Please stiffen the shoulder plate of our show robot. It is 6 mm 6061 aluminium, horizontal, and between 59 and 108 mm either side of the middle it is notched down to a strip 46 mm wide. There the arm drives bend it with up to 30 N m.

Datum: the plate's underside, on the spine's axis. The strip lies 72 to 118 mm behind that. Your part's front face must stand 86 mm behind it, because the neck servo's tail bears there, on the centreline, with M3 threads 22 and 34 mm below the plate. A lead clip with an M4 screw goes on the rear face, 65 mm to the robot's right and 27 mm down. Leads cross beneath, so stay within 43 mm of the plate. One a year.

A flat strip is weak in bending, so the answer is depth: an upright web welded under it to make a T. On its own the strip has 276 mm³ of section modulus, and 30 N m would put 109 MPa in it. With a web 6 mm thick and 38 mm deep it has about 2,450 mm³ at the clip's hole, which brings the stress to 12 MPa.

The web is laser-cut from 6061-T6, the same alloy and thickness as the plate, which suits the weld. At 270 mm long it runs 27 mm past each notch, so the full plate takes over before the web ends.

Two 3.4 mm holes take the servo's screws, and an M4 thread the clip. The lower servo hole has only 2.3 mm of metal under it. The screw clamps the servo against the face and hardly loads that edge. But the edge is also the T's outermost fibre: 30 N m put up to 15 MPa in it, and some three times that beside the hole. The alloy bears this even where the weld has softened it, but the edge mustn't be filed back.

The part in CadQuery (millimetres):

```python
"""Beam web. x points to the robot's left, y up from the ground and z forward from the web's rear face; the plate's underside is at y = 1151."""

import cadquery as cq

SHOULDER_Z = 1132
BLOCK_D = 38
BEAM_Z = SHOULDER_Z + BLOCK_D / 2
BEAM_T = 6
WEB_W = 270
WEB_H = 38
WEB_CLIP_AT = (-65, 1124)
WEB_CLIP_TAP = 4  # M4, modelled at the thread's major diameter
TAIL_HOLES = 12
NECK_SERVO_Z = 1123
CLEAR = {2: 2.4, 2.5: 2.9, 3: 3.4, 4: 4.5, 5: 5.5, 6: 6.6, 8: 9}


result = (
    cq.Workplane("XY")
    .moveTo(0, BEAM_Z - WEB_H / 2)
    .rect(WEB_W, WEB_H)
    .pushPoints([WEB_CLIP_AT])
    .circle(WEB_CLIP_TAP / 2)
    .pushPoints([(0, NECK_SERVO_Z - TAIL_HOLES / 2), (0, NECK_SERVO_Z + TAIL_HOLES / 2)])
    .circle(CLEAR[3] / 2)
    .extrude(BEAM_T)
)
```
